- End washer of a friction pivot in a folding bicycle tool: it passes the clamping force from a screw head or a disc spring to a swinging eye.
- All sizes are from the pivot's axis. The head bears out to 4.7 mm radius; the spring is 14 mm across and bears near its rim; the eyes press from 4.7 mm radius outward.
- The pivot pin is 6.9 mm across with two flats 6.3 mm apart. The washer must not turn with the eye. On the screw side the pin ends 0.6 mm short of the head, give or take nearly as much.
- Clamped with 120 N; a hard push on a tool raises this to an estimated 1.3 kN, on one side of the rim.
- Rubbed at every swing, often wet and gritty.
- Four to a tool, 200,000 a year.

The eye presses outside the head, so this washer works as a short cantilever and needs real thickness. The pin asks for it too: it stops about 0.6 mm short of the head, and a thin washer would slip off its flats. At 1.5 mm there is 0.9 mm of overlap nominally, and still some when the stack strays.

The hole copies the pin's section with play, 7.1 mm across with flats 6.4 mm apart, so the washer can rock only about two degrees each way. The outside is 14 mm, like the spring's, and gives the eyes a broad track.

Hard stainless strip, grade 301, resists both wear and rust without a coating that would rub off. Hole and rim are blanked in one stroke of a compound die, which keeps them concentric and suits 200,000 a year. Tumbling then takes off the burr and rounds the rim to 0.3 mm.

The model, in OpenSCAD:

```openscad
// Outer washer.

$fn = 96;

PIVOT_FLATS = 6.4;
WASHER_D = 14;
OUTER_WASHER_T = 1.5;
WASHER_EDGE = 0.2;  // the rim's radius, as a share of the thickness
WASHER_BORE = 7.1;  // with two flats like the pin's, so that a swinging eye can't turn the washer, and with it the screw

// The section of the hole: a circle with two flats, to suit the pivot pin.
module two_flats(diameter, flats) {
    intersection() {
        circle(d = diameter);
        square([2 * diameter, flats], center = true);
    }
}

// A disc with both rims rounded.
module rounded_disc(diameter, thickness, edge) {
    rotate_extrude()
        intersection() {
            offset(r = edge)
                offset(delta = -edge)
                    square([diameter, thickness], center = true);
            translate([0, -thickness])
                square([diameter, 2 * thickness]);
        }
}

module washer(thickness) {
    difference() {
        rounded_disc(WASHER_D, thickness, WASHER_EDGE * thickness);
        linear_extrude(height = 2 * thickness, center = true)
            two_flats(WASHER_BORE, PIVOT_FLATS);
    }
}

washer(OUTER_WASHER_T);
```
